- Clamps a clear pane over a gauge and can be undone by hand.
- Datum: the pane's upper face, depths downward.
- Pane: 70.5 mm across, 2 mm thick, on a rubber ring that is squeezed to 0.8 mm.
- Cup below: rim at 2.8 mm, M72 x 1 outside thread down to 7.3 mm, then a relief and a 73 mm shoulder at 9.3 mm.
- Dial to be read through it: 54 mm across.
- Loads: hand torque, and knocks from any side.
- Used wet and with gloves.
- Quantity: 600 a year.

The clamping force has to go into the pane, so the ring must never reach the cup's shoulder. Its skirt is 7.5 mm deep and stops 1.8 mm short.

The lip is 2 mm thick with a 61 mm opening. That leaves the 54 mm dial in view and covers the pane's edge by 4.75 mm. Under the lip a 71 mm recess, 1.5 mm deep, centres the pane. Below it come a relief and 4 mm of M72 x 1, so three turns engage, enough for a thread that is tightened by hand.

It is turned from S235 tube and zinc plated, since gloves and grit would soon wear paint off the grip. The outside is 78 mm, which stands 2.5 mm proud of the cup, and carries a diamond knurl for wet hands. The upper edge has a 1 mm chamfer; the lower edge and the opening's are broken by 0.5 mm.

CAD program (CadQuery, mm):

```python
"""Guard ring. The lip's underside is at z = 0. It clamps pane and cushion on the cup's rim, and nothing bears on the gauge."""

import cadquery as cq

RING_THREAD = (72, 1)  # three turns engage
FINE_RELIEF = 2
RELIEF_CLEAR = 0.5  # an inside relief is this much larger than its thread
EDGE = 0.5  # broken edges
RING_D, RING_BORE, RING_H, RING_LIP, RING_CHAMFER = 78, 61, 9.5, 2, 1
KNURL_COUNT, KNURL_W, KNURL_DEPTH, KNURL_ANGLE = 100, 1.3, 0.15, 30  # every third groove of the knurl, drawn shallow
PANE_SEAT_D, PANE_SEAT = 71, 1.5  # centres the pane in the ring

groove = (
    cq.Workplane("XY")
    .polyline([(0, 0), (2 * KNURL_DEPTH, -KNURL_W), (2 * KNURL_DEPTH, KNURL_W)])
    .close()
    .extrude(0.75 * RING_H, both=True)
)

ring = (
    cq.Workplane("XY", origin=(0, 0, RING_LIP - RING_H))
    .circle(RING_D / 2)
    .circle(RING_BORE / 2)
    .extrude(RING_H)
)
ring = ring.faces(">Z").edges(cq.selectors.RadiusNthSelector(-1)).chamfer(RING_CHAMFER)
ring = ring.faces(">Z").edges(cq.selectors.RadiusNthSelector(0)).chamfer(EDGE)
ring = ring.faces("<Z").edges(cq.selectors.RadiusNthSelector(-1)).chamfer(EDGE)

pane_seat = cq.Workplane("XY").circle(PANE_SEAT_D / 2).extrude(-RING_H)
thread = cq.Workplane("XY", origin=(0, 0, -PANE_SEAT)).circle(RING_THREAD[0] / 2).extrude(-RING_H)
relief = (
    cq.Workplane("XY", origin=(0, 0, -PANE_SEAT))
    .circle((RING_THREAD[0] + RELIEF_CLEAR) / 2)
    .extrude(-FINE_RELIEF)
)
ring = ring.cut(pane_seat).cut(thread).cut(relief)

for hand in 1, -1:  # diamond knurl
    tilted = groove.rotate((0, 0, 0), (1, 0, 0), hand * KNURL_ANGLE).val()
    grooves = (
        cq.Workplane("XY", origin=(0, 0, RING_LIP - RING_H / 2))
        .polarArray(RING_D / 2 - KNURL_DEPTH, hand, 360, KNURL_COUNT)
        .eachpoint(tilted, useLocalCoordinates=True)
    )
    ring = ring.cut(grooves)

result = ring
```
